The forearm of our teaching robot has two members, joined by a bridge. This is the right one, which is not driven directly. Distances are from the elbow axis.

It swings on M3 screws at the elbow and at the wrist, 80 mm away, both fixed in neighbouring parts. The bridge enters at 48 mm with a tab 5 mm long and 3 mm thick, on the centre line. At the elbow there is 3.4 mm between the upper arm and a bell crank, and the part must swing freely there.

A levelling link, 7.5 mm wide, runs parallel in the same layer. Its pivots lie 19.5 mm from the elbow and wrist, in a direction that stays fixed while the forearm swings, so the two close up and touch at each end of travel. We want at least 125 degrees between those ends. Gripper and load hang 0.64 N on the wrist. Make 3,000 a year, without tooling.

Width is the decision here, because the forearm's edge meets the levelling link. At 8.5 mm wide, the two touch when their centre lines are 8 mm apart. With pivots offset by 19.5 mm this allows about 131 degrees of swing. An 11 mm bar would allow only 123.

Strength permits the narrow bar. If this member carried all of the 0.64 N, the moment at the near end of the bridge slot would be 0.64 x 34.7 = 22 N mm, on a section modulus of 34 mm³: 0.7 MPa.

It is laser-cut from 3 mm extruded acrylic, which leaves 0.4 mm in the 3.4 mm space at the elbow, or 0.25 mm where the sheet is at its upper limit of 3.15 mm. Cast sheet varies more in thickness and could jam there. Both pivot holes are 3.2 mm, since the screws are fixed elsewhere, and have 2.65 mm of wall at the sides. The bridge's tab sits in a 5.3 x 3.3 mm slot.

CAD program (OpenSCAD, mm):

```openscad
// Right forearm.

$fn = 96;

T = 3;
PLAY = 0.3;  // in the bridge's slot: takes the sheet's tolerance and the cut's 0.1
M3 = 3;
PIVOT_PLAY = 0.2;
PIVOT = M3 + PIVOT_PLAY;
BAR = 80;
FORE_W = 8.5;
BRIDGE_AT = 48;
BRIDGE_TAB = 5;
eps = 0.01;

module arm() {
    hull()
        for (x = [0, BAR])
            translate([x, 0, 0])
                cylinder(h = T, d = FORE_W);
}

module holes() {
    for (x = [0, BAR])
        translate([x, 0, -eps])
            cylinder(h = T + 2 * eps, d = PIVOT);
}

// Slot that takes a tab of BRIDGE_TAB x T.
module slot() {
    translate([BRIDGE_AT, 0, T / 2])
        cube([BRIDGE_TAB + PLAY, T + PLAY, T + 2 * eps], center = true);
}

difference() {
    arm();
    holes();
    slot();
}
```
